Background: a track vehicle climbs walls by a steel pinion. Where its track bends from floor to wall, the pinion needs teeth to run on.

- The bend is concave, a quarter turn with the bed at 800 mm radius. The pitch line lies on the bed.
- The teeth stand in a groove 24 mm wide, whose floor lies 5.5 mm under the bed. The aluminium below can be tapped M3.
- Pinion: module 2, 20°, 40 teeth, 20 mm face, tips 2 mm below the pitch line.
- The quarter turn is 200 tooth pitches long, divided into five equal pieces that follow one another without a break in pitch.
- Load along the track: 720 N while climbing, 1,400 N in a brake stop.
- Indoors, dry, no lubricant.
- 5,000 pieces a year.

Each piece has 40 teeth, 18° of the bend. It begins and ends in a tooth gap, 0.05 mm short, so the pitch runs on across a joint.

At 5,000 a year, moulding in glass-filled nylon gives finished teeth that run dry on steel. Cutting a concave steel rack would cost far more.

Three countersunk M3 screws sit in tooth gaps, in the middle and 11 teeth to each side. Their heads end at the root line, 0.5 mm clear of the pinion's tips. The seats cut into the neighbouring teeth and leave 16.3 of their 23 mm width.

That is the weakest section. One tooth carries the whole load up to about 0.3 mm over the pitch line, 2.8 mm above the root: 1,400 × 2.8 / (16.3 × 4.89² / 6) = 60 MPa. A 3 mm base under the roots ties the teeth together.

A sharp corner at the root would at least double the stress. In a rack 20 mm wide, with 13.3 mm of tooth beside a seat and 74 MPa, it would reach some 150 MPa, and the tooth could break in a brake stop. So every root has a 0.7 mm fillet, which stays clear of the pinion's tips, and the rack is 23 mm wide, which leaves 0.5 mm on each side in the groove. With a factor of 1.7 to 1.9 for the filleted root, the 60 MPa become 103 to 115 MPa. Nylon with 30% glass, conditioned, breaks at roughly 110 MPa, which is too little. So the rack is moulded with 50% glass: conditioned, it breaks at roughly 150 MPa, 1.3 times the higher figure.

CAD program (build123d, mm):

```python
"""Curved rack."""

import math
from functools import cache
from build123d import *

SINK = 2.24  # ISO 10642 head, in screw diameters
MODULE, PRESSURE, BACKLASH = 2, 20, 0.3
TOOTH, FLANK = math.pi * MODULE, math.tan(math.radians(PRESSURE))
TIP, ROOT = MODULE, 1.25 * MODULE
ROOT_R = 0.7  # fillet at the teeth's roots; it ends just under the pinion's tips
RACK_W = 23  # leaves 0.5 on each side in the groove
RACK_BASE = 3
RACK_DEEP = ROOT + RACK_BASE
BEND_R = 800
CURVED_TEETH = 40
RACK_SCREW_TEETH = 11
ENTRY_SCREW_TEETH = 8
ENTRY_LAND = 0.6
RACK_SCREWS, ENTRY_SCREWS = ([k * teeth * TOOTH for k in (-1, 0, 1)] for teeth in (RACK_SCREW_TEETH, ENTRY_SCREW_TEETH))


def outline(corners):
    """A face through corners (x, y) or (x, y, radius)."""
    if sum(a[0] * b[1] - a[1] * b[0] for a, b in zip(corners, [*corners[1:], corners[0]])) < 0:
        corners = corners[::-1]
    with BuildSketch() as face:
        Polygon(*[c[:2] for c in corners], align=None)
        for x, y, radius in (c for c in corners if len(c) > 2):
            fillet(face.vertices().sort_by_distance((x, y, 0))[0], radius)
    return face.sketch


def mirrored(half):
    """Corners of an outline that is symmetric about its upright axis, from those of its right half."""
    return [*half, *[(-c[0], *c[1:]) for c in half[::-1] if c[0]]]


def half_section(outside, inside=None):
    """What a turned piece is revolved from, between its outer and its inner contour."""
    inside = inside or [(0, outside[0][1]), (0, outside[-1][1])]
    return Plane.XZ * outline(outside + inside[::-1])


def rack_places(curved):
    """From a distance along a rack segment's pitch line to the place there."""
    return (lambda s: Pos(0, 0, BEND_R) * Rot(X=math.degrees(s / BEND_R)) * Pos(0, 0, -BEND_R)) if curved else (lambda s: Pos(0, s, 0))


def rack_tooth(grown=1):
    """Corners of a tooth, as (along, up). One that isn't fully grown is lower, and pointed."""
    thick = (TOOTH - BACKLASH / 2) / 4
    return mirrored([(-thick - ROOT * FLANK, -ROOT), (-thick + TIP * FLANK, TIP) if grown >= 1 else (-ENTRY_LAND / 2, TIP * (2 * grown - 1))])


def rack_segment(teeth, curved, screws=RACK_SCREWS, rising=1):
    """A rack of nylon with 50% glass. It begins and ends in a tooth gap; its screws lie under the root line."""
    along, end = rack_places(curved), teeth * TOOTH / 2 - 0.05
    point = lambda s, z: tuple((along(s) * Pos(0, 0, z)).position)[1:]
    top = [point((k + 0.5 - teeth / 2) * TOOTH + s, z) for k in range(teeth) for s, z in rack_tooth((k + 1) / rising)]
    with BuildPart() as seat:
        revolve(half_section([(1.6, -RACK_DEEP - 1), (1.9, -ROOT - 1.46), (3 * SINK / 2, -ROOT), (4.3, TIP + 1)]), Axis.Z)
    with BuildPart() as rack:
        with BuildSketch(Plane.YZ):
            with BuildLine():
                Polyline(point(-end, -RACK_DEEP), point(-end, -ROOT), *top, point(end, -ROOT), point(end, -RACK_DEEP))
                under = [point(s, -RACK_DEEP) for s in (end, 0, -end)]
                ThreePointArc(*under) if curved else Line(under[0], under[2])
            make_face()
        extrude(amount=RACK_W / 2, both=True)
        feet = top[::4] + top[3::4]  # where the flanks meet the root line
        fillet([edge for edge in rack.edges().filter_by(Axis.X) if any(math.dist(tuple(edge @ 0.5)[1:], foot) < 0.01 for foot in feet)], ROOT_R)
        add([along(s) * seat.part for s in screws], mode=Mode.SUBTRACT)
    return rack.part


@cache
def make_curved_rack():
    return rack_segment(CURVED_TEETH, True)


result = make_curved_rack()
```
